A small camera drone has a dark window on each side of its nose. This is the left one. It closes a notch in the painted upper shell and must look like smoked glass. Datum: centreline x 0, shells' joint z 0, y aft, in mm.

1. The notch is open at the joint, from x 10.6 to 22.5. Its upper corners are at x 10.8, z 5.2 (radius 1) and x 22.2, z 8.2 (radius 2).
2. The shell there is 1.3 thick and leans inward 1° going up. At the joint its outer face runs through (11, -88.8), (19.5, -85.7) and (24.3, -81.5).
3. The lower shell closes the notch from below.
4. A screw boss, 4.0 across at the joint and 4.2 at the height of the window's top, stands behind at x 17.3, y -81.
5. It must not fall outward. It carries no other load.
6. Outdoor use, dry; 30,000 a year.

Smoked polycarbonate gives the dark, glossy look without paint and survives knocks in a bag. It is injection moulded, because the face has to follow the nose's curve.

The pane fills the notch with 0.1 mm of gap at its sides and top. Its sides run parallel to the notch's, down to x 10.68 and x 22.42 at the joint. With lower corners only 0.08 mm further out, the gap would close to 0.02 mm there, which paint and moulding tolerance can use up, so the window could jam. Its face lies 0.2 mm behind the shell's skin, so a small mismatch does not leave a proud edge. Behind the shell the piece widens into a flange 1.1 mm thick that reaches about 1.1 mm past the notch at the sides and top. It gives the glue a face and stops the window from coming out forward. The pane is 2.2 mm thick in all, which still clears the screw boss.

The bottom edge is flat at the joint. The window goes in from there and the lower shell then traps it.

The model, in build123d:

```python
"""Left window. The shells' joint, the brief's z 0, is at z = 50 here; x and y are the brief's."""

import math
from functools import cache
from build123d import *

WALL = 1.3  # body shells
DRAFT = math.tan(math.radians(1))
SEAM = 50  # height of the shells' joint
PLAN = [(0, -89.8), (11, -88.8), (19.5, -85.7), (24.3, -81.5), (26.9, -76), (27.8, -67), (28.2, -48), (28.8, -22), (29.3, 4), (28.9, 28), (27.7, 52), (26.8, 70), (26.1, 82.5)]
TAIL_CORNER, TAIL_END = (20, 89.8), 91.2
WINDOW = [(10.5, SEAM - 2), (22.6, SEAM - 2), (22.2, 58.2, 2), (10.8, 55.2, 1)]  # x, z of the dark nose windows


def flipped(points):
    """The outline mirrored in x, running the same way round."""
    return [(-p[0], *p[1:]) for p in reversed(points)]


def whole(half):
    """A symmetric outline from its +x half."""
    return half + [p for p in flipped(half) if p[0]]


def shrunk(points, by, least=0.3):
    """An anticlockwise outline of (x, y, corner radius) moved inward; least: the smallest radius left."""
    moved = []
    for before, here, after in zip(points[-1:] + points[:-1], points, points[1:] + points[:1]):
        into, out = (Vector(b[0] - a[0], b[1] - a[1]).normalized() for a, b in ((before, here), (here, after)))
        mitre = Vector(-into.Y - out.Y, into.X + out.X) * (by / (1 + into.dot(out)))
        radius = here[2] if len(here) > 2 else 0
        moved.append((here[0] + mitre.X, here[1] + mitre.Y, radius and max(radius - by * math.copysign(1, into.cross(out).Z), least)))
    return moved


def outline(points, plane=Plane.XY):
    """A sketch of a polygon with rounded corners."""
    with BuildSketch(plane) as sketch:
        Polygon(*[p[:2] for p in points], align=None)
        for x, y, radius in (p for p in points if len(p) > 2 and p[2]):
            fillet(sketch.vertices().sort_by_distance((x, y, 0))[0], radius)
    return sketch.sketch


def slab(points, start, end, plane=Plane.XY):
    with BuildPart() as block:
        extrude(outline(points, plane.offset(start)), amount=end - start, dir=plane.z_dir)
    return block.part


def plan_sketch(z, inset):
    points = [p[:2] for p in shrunk(whole(PLAN + [TAIL_CORNER, (0, TAIL_END)]), inset)]
    right, corner, end = points[: len(PLAN)], points[len(PLAN)], points[len(PLAN) + 1]
    with BuildSketch(Plane.XY.offset(z)) as sketch:
        with BuildLine():
            Spline(*flipped(right[1:]), *right)
            Line(right[-1], corner)
            ThreePointArc(corner, end, (-corner[0], corner[1]))
            Line((-corner[0], corner[1]), flipped(right)[0])
        make_face()
    return sketch.sketch


def plan_block(levels):
    with BuildPart() as block:
        loft([plan_sketch(z, inset) for z, inset in levels], ruled=True)
    return block.part


def canopy_walls(inset):
    """A block with the upper shell's outline and draft, moved in by inset; with an inset it starts 3 below the joint."""
    return plan_block([(z, inset + (z - SEAM) * DRAFT) for z in (SEAM - 3 * bool(inset), SEAM + 31)])


@cache
def make_left_window():
    foot = SEAM - 0.1  # here the pane's lower corners lie on the notch's sides, so that the gap stays even down to the joint
    feet = [(x + (top_x - x) * (foot - z) / (top_z - z), foot) for (x, z), (top_x, top_z, _) in zip(WINDOW[:2], reversed(WINDOW[2:]))]
    pane = feet + WINDOW[2:]
    start, end = -PLAN[4][1] + 1, -PLAN[0][1] + 2
    with BuildPart() as flange:
        add(slab([(x, max(z, SEAM), radius) for x, z, radius in shrunk(pane, -1.1)], start, end, Plane.XZ))
        add(canopy_walls(WALL), mode=Mode.INTERSECT)
    with BuildPart() as window:
        add(slab(shrunk(pane, 0.1), start, end, Plane.XZ))
        add(canopy_walls(0.2), mode=Mode.INTERSECT)
        add(flange.part)
        add(canopy_walls(WALL + 1.1), mode=Mode.SUBTRACT)
    return window.part


result = make_left_window()
```
